A microscope's focus pinion turns in a bearing in the left side of the cast base, and a brake ring is adjusted on the outer end of that bearing. Design the bearing. Distances run along its axis from the outer face of the base's boss.

- Boss: 14 mm bore, 18 mm deep, open at both ends. The bearing goes in from outside.
- Pinion shaft: 7.97 mm, turned by hand. Its 11 mm gear begins 38.1 mm inboard; a wheel fixed to it begins 15.1 mm outboard. These two faces locate the shaft endways.
- Rack: pushes on the gear across the axis, 43.9 mm inboard, with about 92 N when the drive's brake slips.
- Brake ring: internal thread M20 x 1, lying from 4 to 15 mm outboard, with 1 mm of adjustment inward. In use it pushes the bearing inboard.
- Rooms of 5 to 40 °C.
- 400 a year.

The rack pushes on the gear well inside the base, so the bearing has to reach in to it. A bush that ended with the boss would leave the load 43.9 − 18 = 25.9 mm out. This one runs 38 mm inboard and leaves 5.9 mm.

It is turned from C360 brass, which cuts cleanly and runs well against a steel shaft. The 8 mm bore gives the shaft 0.03 mm of play over 53 mm. The bush's two ends lie 0.1 mm from gear and wheel, so the shaft floats 0.2 mm endways.

In the boss it measures 13.97 mm and is held with retaining compound, because a press fit would close the bore. The inner part drops to 13 mm and passes freely through the boss.

Outside, a 20 mm shoulder rests on the boss and takes the brake ring's push. Its M20 x 1 thread is 12 mm long: 11 mm for the ring and 1 mm for adjustment.

CAD program (build123d, mm):

```python
"""Left bush. z runs outboard along its axis; the outer face of the boss is at z = 66."""

from build123d import *

ARC = "arc"


def outline(*points):
    """A face through (u, v); (u, v, r) rounds the corner, (u, v, ARC) lies on an arc."""
    spots, edges = [Vector(p[:2]) for p in points], []
    for k, p in enumerate(points):
        after = (k + 1) % len(points)
        if ARC in p:
            edges.append(Edge.make_three_point_arc(spots[k - 1], spots[k], spots[after]))
        elif ARC not in points[after]:
            edges.append(Edge.make_line(spots[k], spots[after]))
    face = Face(Wire(edges))
    for p, spot in zip(points, spots):
        if p[2:] and p[2] not in (0, ARC):
            face = face.fillet_2d(p[2], [face.vertices().sort_by_distance(spot)[0]])
    return face


def profile(start, *steps, bore=()):
    """The (r, z) outline of steps (d, to z) or cones (d, d, to z) from z = start; outer corners and mouths are chamfered."""
    def side(rows):
        points, z = [], start
        for *d, end in rows:
            points += [p for p in ((d[0] / 2, z), (d[-1] / 2, end)) if p not in points]
            z = end
        return points
    ring = [Vector(p) for p in side(steps) + side(bore or [(0, steps[-1][-1])])[::-1]]
    points, hidden = [], [Vector(p) for p in side(bore)[1:-1]]
    for a, b, c in zip(ring[-1:] + ring, ring, ring[1:] + ring):
        u, v = b - a, c - b
        edge = min(0.3, u.length / 3, v.length / 3)
        square = b.X and b not in hidden and u.normalized().cross(v.normalized()).Z > 0.999
        points += [b - u.normalized() * edge, b + v.normalized() * edge] if square else [b]
    return [(p.X, p.Y) for p in points]


def turned(start, *steps, bore=()):
    revolve(Plane.XZ * outline(*profile(start, *steps, bore=bore)), Axis.Z)


def round_piece(start, *steps, bore=()):
    with BuildPart() as p:
        turned(start, *steps, bore=bore)
    return p.part


result = round_piece(28, (13, 46), (13.97, 66), (20, 81), bore=[(8, 81)])
```
